Needed: a cushion between the carbon heel spring of a prosthetic foot and the foam bed on which it lands, 400 a year.

Measured from the line through the two bolts, on the spring's underside:

- The spring starts 14 mm ahead and ends about 150 mm aft. It is 64 mm wide to 30 mm aft, then narrows to 52 mm at 82 mm.
- It is nearly straight for 80 mm, then arches down at 150 mm radius through 19°.
- Its last 32 mm round off to a tip of 16 mm radius.
- A 1.6 mm slot parts it along the middle from the front to 110 mm aft, and again from 124 mm aft to the rear. On uneven ground its halves shift against each other.
- Two nut flanges, 15.5 mm across and 3 mm high, stand out of it 30 mm apart. The bolts' tips stand 1.4 mm out of the flanges, in 9 mm wells in the bed, which is about 11 mm thick there.
- Heel strikes of 1,330 N, in wet use.
- The cushion must follow the spring as it bends, and shouldn't leave the nuts as hard points.

The nut flanges set the thickness: a 3 mm sheet brings the underside level with them, and the bolts' tips go into the bed's wells. Under load the sheet gives and the steel doesn't, so the flanges press harder on the bed than the foam beside them: with like foam by about a quarter, as 11 mm of it lies under them and 14 mm beside them. Foam sheet is cut to outline, warmed to the spring's arch and glued on. It is soft enough to add nothing worth mentioning to the spring's stiffness.

Two 16 mm holes clear the 15.5 mm flanges by 0.25 mm all round. The outline follows the spring's narrowing from 64 to 52 mm. It stops 5 mm short of the spring's rear end, and on the outer side it is cut straight, 6.5 mm inside the spring's widest edge.

The cushion is slotted through along the middle like the spring, 1.6 mm wide, from the front to 110 mm aft and from 124 mm aft to the rear. Uncut foam glued across the spring's slots would be sheared by about 100% where the halves shift by only 1.6 mm, and in time it would tear or peel there. The 14 mm left between the slots lie where the spring is whole too, and keep the cushion in one piece for gluing.

CAD program (build123d, mm):

```python
"""Heel sole, placed as in the foot: x runs aft, y to the inner side, z up.

The bolt line on the spring's underside, from which the brief measures, lies at x = -155.3, z = 18.0; the spring rises aft by 3 degrees there.
"""

import math
from build123d import *

FAR = 600  # beyond every piece
SEAT = (-156, 32)  # x, z at the bolts, on top of the blade: the foot's main spring, under which the heel spring is bolted
SEAT_SLOPE = 3
SEAT_T = 7  # blade thickness at the bolts
FOOT_W = 64
HEEL_T = 7  # heel spring's thickness at the bolts; it thins to 4.4 at its end
HEEL_FORE = [14]
HEEL_AFT = [80, (150, -19), 20]
HEEL_TAPER_AFT = [54, (300, 1.5), 18, (150, -19), 26]  # underside
HEEL_W, HEEL_L, HEEL_R = 52, 32, 16  # width at the arch, length and tip radius of the end
HEEL_NARROWS = 30, 82
BOLT_PITCH = 30
HEEL_SOLE_T = 3
HEEL_SOLE_INSET, HEEL_SOLE_SHORT = 6.5, 5  # from the outer edge, from the heel's end
HEEL_SOLE_HOLE = 16  # round the nuts
SLOT_W = 1.6  # as in the spring, so that no foam ties its halves together
HEEL_SOLE_SLOTS = 110, 124  # aft of the bolts: the front slot's end and the rear slot's start, as on the spring's underside


def polar(angle, length=1.0):
    return Vector(math.cos(math.radians(angle)), math.sin(math.radians(angle))) * length


def walk(steps, depth, below, way):
    """Stretches (start, middle, end, slope at the start, turn) from the seat; the course lies depth under it, the line below the course."""
    slope, out = SEAT_SLOPE, []
    here = Vector(*SEAT) + polar(slope - 90, depth + below)
    for step in steps:
        if isinstance(step, tuple):
            radius, turn = math.copysign(step[0], step[1]) + below, way * step[1]
            centre = here + polar(slope + 90, radius)
            points = [centre + polar(slope + turn * k / 2 - 90, radius) for k in range(3)]
        else:
            turn, points = 0, [here + polar(slope, way * step * k / 2) for k in range(3)]
        out.append((*points, slope, turn))
        here, slope = points[2], slope + turn
    return out


def course(fore, aft, depth=0.0, below=0.0):
    """The stretches from front to rear, with one straight across the seat."""
    front = [(c, b, a, slope + turn, -turn) for a, b, c, slope, turn in walk(fore, depth, below, -1)][::-1]
    rear = walk(aft, depth, below, 1)
    a, c = front[-1][0], rear[0][2]
    return [*front[:-1], (a, (a + c) / 2, c, SEAT_SLOPE, 0), *rear[1:]]


def band(upper, lower):
    """The side view between two courses."""
    with BuildSketch(Plane.XZ) as side:
        with BuildLine():
            for a, b, c, _, turn in (*upper, *lower):
                ThreePointArc(a, b, c) if turn else Line(a, c)
            Line(upper[0][0], lower[0][0])
            Line(upper[-1][2], lower[-1][2])
        make_face()
    return side.sketch


def strip(fore, aft, depth, thickness, below=0.0):
    return band(course(fore, aft, depth, below), course(fore, aft, depth, below + thickness))


def tangent(point, slope):
    """The plane that touches a course: x aft along it, z up from it."""
    along, up = polar(slope), polar(slope + 90)
    return Plane((point.X, 0, point.Y), (along.X, 0, along.Y), (up.X, 0, up.Y))


def nose(length, width, radius):
    """Half of a rounded end with its tip at the origin: the side's start, the side arc's middle, the joint, the tip arc's middle."""
    big = radius + ((length - radius) ** 2 + (width / 2 - radius) ** 2) / (width - 2 * radius)
    sweep = math.degrees(math.asin((length - radius) / (big - radius)))
    side, tip = Vector(length, width / 2 - big), Vector(radius, 0)
    return [side + polar(90, big), side + polar(90 + sweep / 2, big), side + polar(90 + sweep, big), tip + polar(135 + sweep / 2, radius)]


def plan(plane, half):
    """A sketch symmetric about x from its half outline: points (x, y), or (middle, end) for an arc."""
    with BuildSketch(plane) as view:
        with BuildLine():
            here = half[0]
            for step in half[1:]:
                ThreePointArc(here, *step) if isinstance(step, list) else Line(here, step)
                here = step[1] if isinstance(step, list) else step
            mirror(about=Plane.XZ)
        make_face()
    return view.sketch


HEEL = course(HEEL_FORE, HEEL_AFT, SEAT_T)
SEAT_PLANE = tangent(Vector(*SEAT), SEAT_SLOPE)
HEEL_END_PLANE = tangent(HEEL[-1][2], HEEL[-1][3])
BOLTS = [(0, side * BOLT_PITCH / 2) for side in (-1, 1)]


def narrowing(start, end, wide, narrow):
    """Two like arcs that lead from one width to the other."""
    a, c = Vector(start, wide / 2), Vector(end, narrow / 2)
    b, sweep = (a + c) / 2, 2 * math.degrees(math.atan2(a.Y - c.Y, end - start))
    radius = (end - start) / 2 / math.sin(math.radians(sweep))
    bow = polar(90 - sweep / 2, radius) - Vector(0, radius)
    return [a, [a + bow, b], [c - bow, c]]


def heel_waist_outline():
    return [Vector(-FAR, 0), Vector(-FAR, FOOT_W / 2), *narrowing(*HEEL_NARROWS, FOOT_W, HEEL_W), Vector(FAR, HEEL_W / 2), Vector(FAR, 0)]


def heel_end_outline(short=0.0):
    start, side, joint, tip = [Vector(-p.X - short, p.Y) for p in nose(HEEL_L, HEEL_W, HEEL_R)]
    return [Vector(-FAR, 0), Vector(-FAR, FOOT_W), Vector(-1.5 * HEEL_L, FOOT_W), Vector(-1.5 * HEEL_L, start.Y), start, [side, joint], [tip, Vector(-short, 0)]]


with BuildPart() as sole:
    extrude(strip(HEEL_FORE, HEEL_TAPER_AFT, SEAT_T + HEEL_T, HEEL_SOLE_T), FOOT_W / 2, both=True)
    extrude(plan(SEAT_PLANE, heel_waist_outline()), FAR, both=True, mode=Mode.INTERSECT)
    extrude(plan(HEEL_END_PLANE, heel_end_outline(HEEL_SOLE_SHORT)), FAR, both=True, mode=Mode.INTERSECT)
    split(bisect_by=Plane((0, HEEL_SOLE_INSET - FOOT_W / 2, 0), z_dir=(0, 1, 0)))
    with Locations(SEAT_PLANE.offset(-SEAT_T)), Locations(*BOLTS):
        Hole(HEEL_SOLE_HOLE / 2, 2 * HEEL_T)
    for end, way in zip(HEEL_SOLE_SLOTS, (Align.MAX, Align.MIN)):
        with Locations(SEAT_PLANE), Locations((end, 0, 0)):
            Box(FAR, SLOT_W, FAR, align=(way, Align.CENTER, Align.CENTER), mode=Mode.SUBTRACT)

result = sole.part
```
